The spray tank drains through its floor, and a screw cap with the hose connection has to be removable there for cleaning. We need the threaded part that joins the tank permanently.

Datum: the floor's outer face, z pointing out of the tank. The tank is rotomoulded HDPE, 3 mm thick, with a 37 mm hole in a flat area 62 mm across.

The cap has a 44 × 3 mm internal thread. Measured from its sealing face, the thread runs from 6.5 to 18 mm deep. On that face lies a rubber washer, 30 mm inside, 40 mm outside and 2 mm thick, to be squeezed to 1.6 mm by hand.

The liquid stands 0.25 m high, so pressure is about 2.5 kPa. It is pesticide, and little of it may stay behind. 300 a year.

HDPE is the only sensible choice, since it welds to the tank and resists the same chemicals. At 300 a year the neck is turned from thick-walled tube, without a mould.

A spigot of 36.7 mm enters the hole by the floor's 3 mm and centres the part within 0.15 mm. At a full 37 mm it would have no clearance in the hole, and could jam or melt there before the flange is welded. The 0.3 mm lets it spin. A flange 49 mm across and 2 mm thick gives the area for spin welding and stays inside the flat.

The neck is 22 mm high. Its thread shares about 10 mm with the cap's, more than three turns. A relief 5 mm wide lets the threading tool run out above the flange.

Hand force can't press a wide face into rubber, so the top carries a ridge 1 mm high and 1 mm wide at its crest, 34 to 36 mm across, in the middle of the washer. The 32 mm bore leaves about 4 mm of wall under the thread and drains freely.

The part in CadQuery (millimetres):

```python
"""Outlet neck."""

import cadquery as cq

LEAD_IN = 0.5
TANK_WALL = 3
OUTLET_D = 44
NECK_H = 22
NECK_FLANGE_T = 2
RELIEF_W = 5
RELIEF_DEPTH = 2
NECK_RIM = 6
NECK_STEP = 3.5
SPIGOT_PLAY = 0.15  # all round, so that the spigot can spin in the tank's hole
CAP_WALL = 2.5
BEAD = 1  # width and height of the ridge that a hand can press into the gasket


def turned(*corners):
    """Revolves a half section, anticlockwise corners (r, z), about z."""
    return cq.Workplane("XZ").polyline(corners).close().revolve(360, (0, 0, 0), (0, 1, 0))


def neck_foot(thread):
    """The spigot that enters the tank's wall and the flange that is spin-welded to it."""
    spigot, flange = thread / 2 - NECK_STEP - SPIGOT_PLAY, thread / 2 + CAP_WALL
    return [(spigot - LEAD_IN, -TANK_WALL), (spigot, LEAD_IN - TANK_WALL), (spigot, 0), (flange, 0), (flange, NECK_FLANGE_T)]


def neck_top(thread):
    """From the thread's chamfer over the sealing bead to the bore."""
    r, bore, foot = thread / 2, thread / 2 - NECK_RIM, NECK_H - BEAD
    return [(r, foot - 1), (r - 1, foot), (bore + 3 * BEAD, foot), (bore + 2 * BEAD, NECK_H), (bore + BEAD, NECK_H), (bore, foot)]


thread = OUTLET_D

r, root, relief = thread / 2, thread / 2 - RELIEF_DEPTH, NECK_FLANGE_T + RELIEF_W
result = turned((r - NECK_RIM, -TANK_WALL), *neck_foot(thread), (root, NECK_FLANGE_T), (root, relief), (r, relief), *neck_top(thread))
```
